- Output shaft and last gear of a waterproof servo: 2.45 N m at stall, plus 123 N across the horn at z = 15.3. Turns 90 degrees each way.
- Datum: lower face of the teeth, z = 0.
- Pinion: 13 teeth, module 0.4, 20 degrees, shift +0.3, 11.0 mm centres, z = 0.1 to 5.1. Above it a 14.4 mm wheel, z = 5.1 to 7.5.
- Bearings: 13 mm outside, z = 0 to 3.5, on a post inside this part; 6 mm bore, z = 8.2 to 11.2.
- Seal: O-ring 5.8 x 1 in a 7.6 mm gland above the upper bearing. Cover hole 6.2 mm, up to z = 13.2.
- Horn: 25 teeth, 5.9 mm, z = 13.4 to 17.2, M3 screw.
- Sensor blade: 2.1 mm thick, sprung, tip at z = 5.5.
- Fixed stops: 93 degrees each way, from 5.05 mm radius outward, above z = 5.0.
- Cover walls 9.0 mm from the axis.
- Wet outside; 20,000 a year.

Spline, stop and sensor slot are all awkward to cut, and 20,000 a year pays for a mould. So the blank is metal injection moulded in stainless 420, which hardens and stands water. Teeth, thread, bearing seats and the seal's track are machined afterwards.

The centres give 42 teeth, 17.4 mm over the tips, 0.3 mm inside the walls. The lower bearing sits within them and leaves a 1.3 mm rim. A relief above it keeps its inner ring free.

The stop is a finger 2.4 mm thick and 3.2 mm high. Stall presses it with 2.45 / 0.0063 = 389 N; at the shaft, 2.9 mm away, that bends it to about 370 MPa.

The seal runs on a track of 5.95 mm, below the bearing's bore, so pressing the bearing on doesn't score it. At the spline's root, 5.25 mm round a 3 mm thread, torsion is 2,450 / 25.4 = 96 MPa. A 0.6 mm chamfer leads the horn on. The slot is 2.0 mm wide, so it pinches the blade.

The model, in FreeCAD:

```python
"""Output gear."""

import math
import FreeCAD as App
import Part
from FreeCAD import Vector

PIN_DRAFT = 0.6
LEAD_IN, SMALL_LEAD_IN = 0.3, 0.2
SEAL_TRACK_D = 5.95  # under the bearing's bore, so that pressing doesn't score it


class Teeth:
    """A spur gear of 20 degrees."""

    def __init__(self, module, count, shift, backlash):
        self.module = module
        self.count = count
        self.shift = shift
        self.backlash = backlash  # taken off each tooth

    @property
    def tip_d(self):
        return self.module * (self.count + 2 + 2 * self.shift)

    @property
    def root_d(self):
        return self.module * (self.count - 2.5 + 2 * self.shift)


PRESSURE_ANGLE = 20
BACKLASH = 0.01
OUTPUT_WHEEL = Teeth(0.4, 42, -0.3, BACKLASH)
OUTPUT_FACE = 4.6
Z_OUTPUT = 28.8
BEARING_BORE = 6.0
BEARING_GRIP, LOWER_BEARING_GRIP = 0.008, 0.014  # seats m5 and N6, which take half of the bearings' radial play
BEARING_W = 3.0
LOWER_BEARING_D = 13.0
LOWER_BEARING_W = 3.5
LOWER_OUTER_BORE = 11.2
SHOULDER_D, RELIEF_H = 6.8, 0.2
Z_UPPER_BEARING, Z_SPLINE, Z_SHAFT_END = 37.0, 42.2, 46.0
SPLINE_TEETH, SPLINE_D, SPLINE_ROOT_D, SPLINE_CREST, SPLINE_GAP = 25, 5.9, 5.25, 0.32, 0.12  # 25T servo horn; crest and gap as shares of the pitch
SPLINE_CHAMFER = 0.6
HORN_SCREW_D, HORN_SCREW_PITCH, HORN_THREAD_L, HORN_HOLE_L, HORN_SINK_D = 3.0, 0.5, 5.5, 7.0, 4.0  # M3 horn screw
BLADE_T = 2.0
BLADE_SLOT_L = 3.2
BLADE_SLOT_H = 2.0
STOP_R, STOP_T, STOP_H, STOP_EDGE_R = 7.6, 2.4, 3.2, 0.2  # stop finger, in one with the gear


def polar(radius, angle):
    return Vector(radius * math.cos(angle), radius * math.sin(angle), 0)


def line(start, end):
    return Part.LineSegment(start, end).toShape()


def arc(start, middle, end):
    return Part.Arc(start, middle, end).toShape()


def curve(points):
    spline = Part.BSplineCurve()
    spline.interpolate(points)
    return spline.toShape()


def rounded_rectangle(x_min, x_max, y_min, y_max, radius, z):
    """Wire of a rectangle with round corners, at height z."""
    left, right, front, back = x_min + radius, x_max - radius, y_min + radius, y_max - radius
    up = Vector(0, 0, 1)
    return Part.Wire([
        Part.makeCircle(radius, Vector(right, back, z), up, 0, 90),
        line(Vector(right, y_max, z), Vector(left, y_max, z)),
        Part.makeCircle(radius, Vector(left, back, z), up, 90, 180),
        line(Vector(x_min, back, z), Vector(x_min, front, z)),
        Part.makeCircle(radius, Vector(left, front, z), up, 180, 270),
        line(Vector(left, y_min, z), Vector(right, y_min, z)),
        Part.makeCircle(radius, Vector(right, front, z), up, 270, 360),
        line(Vector(x_max, front, z), Vector(x_max, back, z)),
    ])


def turned(profile):
    """Solid of revolution about Z from radii and heights."""
    points = [Vector(r, 0, z) for r, z in profile]
    face = Part.Face(Part.makePolygon(points + points[:1]))
    return face.revolve(Vector(0, 0, 0), Vector(0, 0, 1), 360)


def flank(teeth, r_from, r_to, thinned):
    """Radius and half tooth angle along an involute flank."""
    alpha = math.radians(PRESSURE_ANGLE)
    base_r = teeth.module * teeth.count / 2 * math.cos(alpha)
    at_base = (math.pi / 2 + 2 * teeth.shift * math.tan(alpha) - thinned / teeth.module) / teeth.count + math.tan(alpha) - alpha
    r_from = max(r_from, base_r)
    radii = [r_from + (r_to - r_from) * share for share in (0, 0.25, 0.6, 1)]
    rolls = [math.acos(min(base_r / r, 1)) for r in radii]
    return [(r, at_base - math.tan(roll) + roll) for r, roll in zip(radii, rolls)]


def gear_outline(teeth):
    """Involute teeth, the first on +x."""
    root_r, pitch = teeth.root_d / 2, 2 * math.pi / teeth.count
    points = flank(teeth, root_r, teeth.tip_d / 2, teeth.backlash)
    (foot_r, foot), (tip_r, tip) = points[0], points[-1]
    edges = []
    for middle in (k * pitch for k in range(teeth.count)):
        if foot_r > root_r:
            edges.append(line(polar(root_r, middle - foot), polar(foot_r, middle - foot)))
        edges.append(curve([polar(r, middle - half) for r, half in points]))
        edges.append(arc(polar(tip_r, middle - tip), polar(tip_r, middle), polar(tip_r, middle + tip)))
        edges.append(curve([polar(r, middle + half) for r, half in reversed(points)]))
        if foot_r > root_r:
            edges.append(line(polar(foot_r, middle + foot), polar(root_r, middle + foot)))
        edges.append(arc(polar(root_r, middle + foot), polar(root_r, middle + pitch / 2), polar(root_r, middle + pitch - foot)))
    return Part.Face(Part.Wire(edges))


def spline_outline():
    """The horn's serration, with round crests."""
    pitch, tip_r, root_r = 2 * math.pi / SPLINE_TEETH, SPLINE_D / 2, SPLINE_ROOT_D / 2
    crest, foot = pitch * SPLINE_CREST / 2, pitch * (1 - SPLINE_GAP) / 2
    edges = []
    for middle in (k * pitch for k in range(SPLINE_TEETH)):
        shoulders = [polar(tip_r - (tip_r - root_r) / 6, middle + side * crest) for side in (-1, 1)]
        edges.append(line(polar(root_r, middle - foot), shoulders[0]))
        edges.append(arc(shoulders[0], polar(tip_r, middle), shoulders[1]))
        edges.append(line(shoulders[1], polar(root_r, middle + foot)))
        edges.append(line(polar(root_r, middle + foot), polar(root_r, middle + pitch - foot)))
    return Part.Face(Part.Wire(edges))


def shaft_profile():
    """Radius and height of the output shaft's ground length: the bearing seat, its lead-in, and the seal's track."""
    seat, seat_r = Z_UPPER_BEARING - Z_OUTPUT, (BEARING_BORE + BEARING_GRIP) / 2
    return [(seat_r, seat), (seat_r, seat + BEARING_W - SMALL_LEAD_IN), (SEAL_TRACK_D / 2, seat + BEARING_W), (SEAL_TRACK_D / 2, Z_SPLINE - LEAD_IN - Z_OUTPUT)]


seat, spline, end = (z - Z_OUTPUT for z in (Z_UPPER_BEARING, Z_SPLINE, Z_SHAFT_END))
sink, bore_r = (HORN_SINK_D - HORN_SCREW_D) / 2, (LOWER_BEARING_D - LOWER_BEARING_GRIP) / 2

wheel = gear_outline(OUTPUT_WHEEL).extrude(Vector(0, 0, OUTPUT_FACE))

# stop finger
inset = STOP_H * math.tan(math.radians(PIN_DRAFT))
finger = Part.makeLoft([
    rounded_rectangle(-STOP_R, 0, -STOP_T / 2, STOP_T / 2, STOP_EDGE_R, OUTPUT_FACE),
    rounded_rectangle(-STOP_R + inset, -inset, -STOP_T / 2 + inset, STOP_T / 2 - inset, STOP_EDGE_R - inset, OUTPUT_FACE + STOP_H),
], True, True)

shoulder = Part.makeCylinder(SHOULDER_D / 2, seat)

# seat of the upper bearing, and the seal's track
shaft = turned([(0, seat), *shaft_profile(), (SEAL_TRACK_D / 2 - LEAD_IN, spline), (0, spline)])

serration = spline_outline().translated(Vector(0, 0, spline - LEAD_IN)).extrude(Vector(0, 0, end - spline + LEAD_IN))

gear = wheel.multiFuse([finger, shoulder, shaft, serration]).removeSplitter()

# seat of the lower bearing, the spline's lead-in, and the horn screw's hole
lower_seat = turned([(0, 0), (bore_r + LEAD_IN, 0), (bore_r, LEAD_IN), (bore_r, LOWER_BEARING_W), (LOWER_OUTER_BORE / 2, LOWER_BEARING_W),
                     (LOWER_OUTER_BORE / 2, LOWER_BEARING_W + RELIEF_H), (0, LOWER_BEARING_W + RELIEF_H)])
spline_lead_in = turned([(SPLINE_D / 2 - SPLINE_CHAMFER, end), (SPLINE_D / 2 + SPLINE_CHAMFER, end - 2 * SPLINE_CHAMFER), (SPLINE_D / 2 + SPLINE_CHAMFER, end)])
screw_hole = turned([(0, end), (0, end - HORN_HOLE_L), ((HORN_SCREW_D - HORN_SCREW_PITCH) / 2, end - HORN_HOLE_L), ((HORN_SCREW_D - HORN_SCREW_PITCH) / 2, end - HORN_THREAD_L),
                     (HORN_SCREW_D / 2, end - HORN_THREAD_L), (HORN_SCREW_D / 2, end - sink), (HORN_SINK_D / 2, end)])
gear = gear.cut(lower_seat).cut(spline_lead_in).cut(screw_hole)

# slot for the coupling's blade
slot = Part.Face(rounded_rectangle(-BLADE_SLOT_L / 2, BLADE_SLOT_L / 2, -BLADE_T / 2, BLADE_T / 2, 0.2, LOWER_BEARING_W + RELIEF_H))
gear = gear.cut(slot.extrude(Vector(0, 0, BLADE_SLOT_H)))

result = gear.removeSplitter()
Part.show(result)
```
